Top half of a survey drone's body. It keeps drips off the electronics and carries the autopilot stack.

- Datum: rotors' centre at ground level; x rearward, z up, mm.
- Hull below: open rim at z 231, x −108 to 134, up to 108 wide. M3 screws enter from outside, on both sides, at x/z −96/215, −20/220 and 116/218. The hull's bosses end inside at y ±37.5, ±51.5 and ±45.5.
- Four arms, 28 mm thick, begin on the diagonals 92 from the centre, where their axes pass at z 230. Inside that only their 16 mm spars run on, through the seam and down at 5° to clamps in the hull. The hull's rim has the lower halves of the shoulders round them.
- Plugs inside reach z 255.
- An aluminium upper plate lies inside at z 237 to 238.5; beside the middle screws its edge runs at 45° through x −24.5, y ±45.5. The lower plate, its top at z 215, reaches y ±50 there.
- Stack above: eight dampers, 10 mm across at their ends, with 4.5 mm long M3 studs, at x −15, 14, 43, 72 and y ±27; seats at z 264. The stack weighs 180 g; landings reach 3 g.
- Two 4 mm looms stay plugged in as it lifts off: at the tail (y −10, z 239) and the nose (y 0, z 243). The tail one runs on up to the stack; its plug inside the hull is drawn before the cover is taken away.
- 60 a year.

The cover has to lift straight off the arms' spars and both looms. Its rim therefore has half-round shoulders over the spars, and both looms pass through ways that are open down to the seam. The tail way is a 7 mm grommet hole with a 4.4 mm slot below it.

It is sintered PA12 with 1.6 mm side walls, printed rim down. Six tabs, 9 mm wide and 6 mm thick, reach into the hull behind its bosses. They locate the cover and hold the brass inserts for the side screws, so no screw head stands on top. With square corners the middle two would have no gap to the upper plate: the front inner corner of each one's root, at x −24.5 and y ±45.5, would lie on the plate's edge, and sintered parts scatter by about 0.3 mm. That corner therefore has a 1.5 mm chamfer from the root to the tab's tip, which leaves 1 mm.

The stack's load is small, 5.3 N at 3 g, but its studs need metal threads. Eight 10 mm bosses rise to z 264 to give the dampers flat seats on the curved roof, each with a hole for an insert.

The part in build123d (millimetres):

```python
"""Cover."""

import functools
import math
from bisect import bisect
from itertools import accumulate
from build123d import *

SIDES = (1, -1)
INSERT_D = 4
LEAD_IN = 0.5
MOTOR_OFFSET, DIHEDRAL = 240, 5  # each motor from the centre in x and in y; the arms' rise
HUB_Z, CLAMP_R = 226, 44  # where a spar passes its clamp
ARM_LENGTH = (MOTOR_OFFSET * math.sqrt(2) - CLAMP_R) / math.cos(math.radians(DIHEDRAL))
ROTORS = [("front right", 135, 1, 1, 10), ("front left", 225, 1, -1, 65), ("rear left", 315, -1, 1, 5), ("rear right", 45, -1, -1, 115)]
ARM_JOINT_R, ARM_JOINT_GAP = 92, 0.4  # where the arm meets the body's shoulder
SPAR_D = 16
NOSE_X, SEAM_Z, WALL, FRONT_WALL = -108, 231, 1.6, 3
BODY = [(NOSE_X, -38, 38, 203, 252, (3, 6), 228), (-80, -49, 49, 202, 260, (3.6, 6), 228), (-50, -54, 54, 191, 263, (4, 6), 228),
        (-24, -54, 54, 185, 263, (4, 6), 228), (64, -54, 54, 185, 263, (4, 6), 228), (112, -52, 52, 186, 257, (4, 6), 228),
        (134, -45, 45, 196, 253, (3.6, 5), 228)]
TAIL_X, TAIL_EDGE = BODY[-1][0], 8
SHOULDER = [(-292, -23, 23, -17, 17, 2.6, 0), (-270, -18, 18, -15, 15, 2.6, 0), (-244, -14, 14, -13.7, 13.7, 2.6, 0)]
COVER_SCREWS = [(-96, 215, 37.5, 45), (-20, 220, 51.5, 56), (116, 218, 45.5, 53)]  # x, z, inner and outer face of the boss
COVER_TAB = (9, 6)
TAB_CHAMFER = 1.5  # takes the middle tabs past the upper plate's edge
LOOM_Y = -10
LOOM_Z = 239
GROMMET_D = 7
LOOM_NOTCH = 4.4
PLUG_WAY = (6, 16)
NOSE_CABLE_Z = 243
DAMPERS = [(-15 + 29 * k, 27 * s) for k in range(4) for s in SIDES]
DAMPER_D, DAMPER_Z = 10, (264, 276)
ADD, CUT, KEEP = Mode.ADD, Mode.SUBTRACT, Mode.INTERSECT
ON_AXIS = ((0, 0),)


def rounds(d, start, end, spots=ON_AXIS, plane=Plane.XY, mode=ADD):
    """Bosses or holes of diameter d from start to end along the plane's normal."""
    with Locations(*[plane.location * Pos(x, y, (start + end) / 2) for x, y in spots]):
        Cylinder(d / 2, abs(end - start), mode=mode)


def slab(size, start, end, spots=ON_AXIS, radius=0, plane=Plane.XY, mode=ADD):
    """Pads or pockets with a rectangular outline, from start to end along the plane's normal."""
    with BuildSketch(plane.offset(min(start, end))) as outline:
        with Locations(*spots):
            RectangleRounded(*size[:2], radius) if radius else Rectangle(*size[:2])
    extrude(outline.sketch, amount=abs(end - start), dir=plane.z_dir, mode=mode)


def both(*limits):
    """A pair of limits on the one side and on the other."""
    return [tuple(s * v for v in limits) for s in SIDES]


def section(x, y0, y1, z0, z1, above, below, mid):
    """A superelliptic outline across x."""
    y, half, edges = (y0 + y1) / 2, (y1 - y0) / 2, []
    turns = [k * math.pi / 400 for k in range(401)]
    for high, power in ((z1 - mid, above), (z0 - mid, below)):
        rise = [abs(math.sin(t)) ** (2 / power) if 0 < k < 400 else 0 for k, t in enumerate(turns)]
        fine = [Vector(x, y + half * math.copysign(abs(math.cos(t)) ** (2 / power), math.cos(t)), mid + high * r) for t, r in zip(turns, rise)]
        run = [0, *accumulate((b - a).length for a, b in zip(fine, fine[1:]))]
        spots = [(bisect(run, s := run[-1] * k / 12) - 1, s) for k in range(1, 12)]
        points = [fine[0], *(fine[i] + (fine[i + 1] - fine[i]) * ((s - run[i]) / (run[i + 1] - run[i])) for i, s in spots), fine[-1]]
        ways = [Vector(0, 0, way * high).normalized() * (run[-1] / 12) for way in SIDES]
        edges.append(Edge.make_spline(points, ways, parameters=list(range(13)), scale=False))
    return Wire(edges)


def even(rows, steps, count):
    """Rows at even steps, on curves that pass through the given ones without overshoot."""
    rates = [[(v - u) / h for u, v in zip(a, b)] for a, b, h in zip(rows, rows[1:], steps)]
    slopes = [rates[0], *([2 * p * q / (p + q) if p * q > 0 else 0 for p, q in zip(a, b)] for a, b in zip(rates, rates[1:])), rates[-1]]
    out = []
    for i in range(count):
        s, k = i * sum(steps) / (count - 1), 0
        while k < len(steps) - 1 and s > steps[k]:
            s, k = s - steps[k], k + 1
        t, h = s / steps[k], steps[k]
        out.append([(1 + 2 * t) * (1 - t) ** 2 * a + t * (1 - t) ** 2 * h * p + t * t * (3 - 2 * t) * b + t * t * (t - 1) * h * q
                    for a, b, p, q in zip(rows[k], rows[k + 1], slopes[k], slopes[k + 1])])
    return out


def body(rows, wall=0, edge=0, inset=(0, 0), count=12):
    """A smooth solid along x. With wall: the room inside it, its ends inset; edge: the radius round its far end."""
    rows = [(*r[:5], *(r[5] if isinstance(r[5], tuple) else (r[5], r[5])), r[6]) for r in rows]
    near = [(rows[max(k - 1, 0)], rows[min(k + 1, len(rows) - 1)]) for k in range(len(rows))]
    rows = [[r[0], *(r[i] + wall * math.hypot(1, (b[i] - a[i]) / (b[0] - a[0])) * (1 if i % 2 else -1) for i in range(1, 5)), *r[5:]]
            for r, (a, b) in zip(rows, near)]
    rows[0][0] += inset[0]
    rows[-1][0] -= inset[1]
    if edge:
        x, y0, y1, z0, z1, *rest = rows.pop()
        for angle in map(math.radians, (0, 20, 40, 60, 75)):
            e = edge * (1 - math.cos(angle))
            rows.append([x - edge * (1 - math.sin(angle) / math.sin(math.radians(75))), y0 + e, y1 - e, z0 + e, z1 - e, *rest])
    steps = [math.hypot(b[0] - a[0], max(abs(v - u) for u, v in zip(a[1:5], b[1:5]))) for a, b in zip(rows, rows[1:])]
    return Solid.make_loft([section(*r) for r in even(rows, steps, count)])


def clamp_frame(bearing):
    return Rot(0, 0, bearing) * Pos(CLAMP_R, 0, HUB_Z)


def arm_frame(bearing):
    return clamp_frame(bearing) * Rot(0, -DIHEDRAL, 0) * Pos(ARM_LENGTH, 0, 0)


ARM_JOINT = Plane(arm_frame(0).inverse() * Plane.YZ.offset(ARM_JOINT_R).location)


@functools.cache
def fuselage():
    """The closed shell with its four shoulders, from which hull and cover are cut."""
    with BuildPart() as shoulder:
        add(body(SHOULDER, count=6))
        split(bisect_by=ARM_JOINT.offset(-ARM_JOINT_GAP), keep=Keep.BOTTOM)
    with BuildPart() as room:
        add(body(SHOULDER, WALL, inset=(2, 8), count=6))
        rounds(SPAR_D + 1, SHOULDER[1][0], SHOULDER[2][0], plane=Plane.YZ)
    with BuildPart() as shell:
        add(body(BODY, edge=TAIL_EDGE, count=40))
        add([arm_frame(r[1]) * shoulder.part for r in ROTORS])
        add(body(BODY, WALL, TAIL_EDGE - WALL, (FRONT_WALL, WALL), 40), mode=CUT)
        add([arm_frame(r[1]) * room.part for r in ROTORS], mode=CUT)
    return shell.part


@functools.cache
def mid_wall():
    """What the tabs' roots are trimmed to, so that they end within the wall."""
    return body(BODY, WALL / 2, TAIL_EDGE - WALL / 2, (FRONT_WALL / 2, WALL / 2), 40)


top = BODY[3][4]
with BuildPart() as tabs:
    for x, z, inner, outer in COVER_SCREWS:
        for y in both(inner - COVER_TAB[1], inner):
            slab((COVER_TAB[0], SEAM_Z + 9 - z), *y, [(x, (SEAM_Z + z) / 2)], 3, Plane.XZ)
    chamfer([edge for face in tabs.faces().filter_by(Axis.Y) for edge in face.edges()], LEAD_IN)
with BuildPart() as fittings:
    # The tabs reach down into the hull and locate the cover; these roots join them to its walls
    for x, z, inner, outer in COVER_SCREWS:
        for s in SIDES:
            slab((COVER_TAB[0], 7), s * (inner - COVER_TAB[1]), s * outer, [(x, SEAM_Z + 4)], plane=Plane.XZ)
    add(mid_wall(), mode=KEEP)
    add(tabs.part)
    rounds(DAMPER_D, top - 5.5, DAMPER_Z[0], DAMPERS)
with BuildPart() as holes:
    for x, z, inner, outer in COVER_SCREWS:
        rounds(INSERT_D, -inner, inner, [(x, z)], Plane.XZ)
    rounds(INSERT_D, top - 6, DAMPER_Z[0], DAMPERS)
    # The middle tabs' front inner corners, from root to tip, so that they clear the upper plate
    x, z, inner, outer = COVER_SCREWS[1]
    for s in SIDES:
        corner = Plane((x - COVER_TAB[0] / 2, s * (inner - COVER_TAB[1]), 0), (1, 1, 0), (0, 0, 1))
        slab((TAB_CHAMFER * math.sqrt(2),) * 2, z - 5, SEAM_Z + 8, plane=corner)
    # The looms' ways are open to the seam, so that the cover lifts off them
    rounds(GROMMET_D, TAIL_X - 4, TAIL_X + 1, [(LOOM_Y, LOOM_Z)], Plane.YZ)
    slab((5, LOOM_NOTCH), SEAM_Z, LOOM_Z, [(TAIL_X - 1.5, LOOM_Y)])
    rounds(PLUG_WAY[0], NOSE_X, NOSE_X + 6, [(0, NOSE_CABLE_Z)], Plane.YZ)
    slab((6, PLUG_WAY[0]), SEAM_Z, NOSE_CABLE_Z, [(NOSE_X + 3, 0)])
with BuildPart() as cover:
    add(fuselage())
    split(bisect_by=Plane.XY.offset(SEAM_Z), keep=Keep.TOP)
    add(fittings.part)
    add(holes.part, mode=CUT)

result = cover.part
```
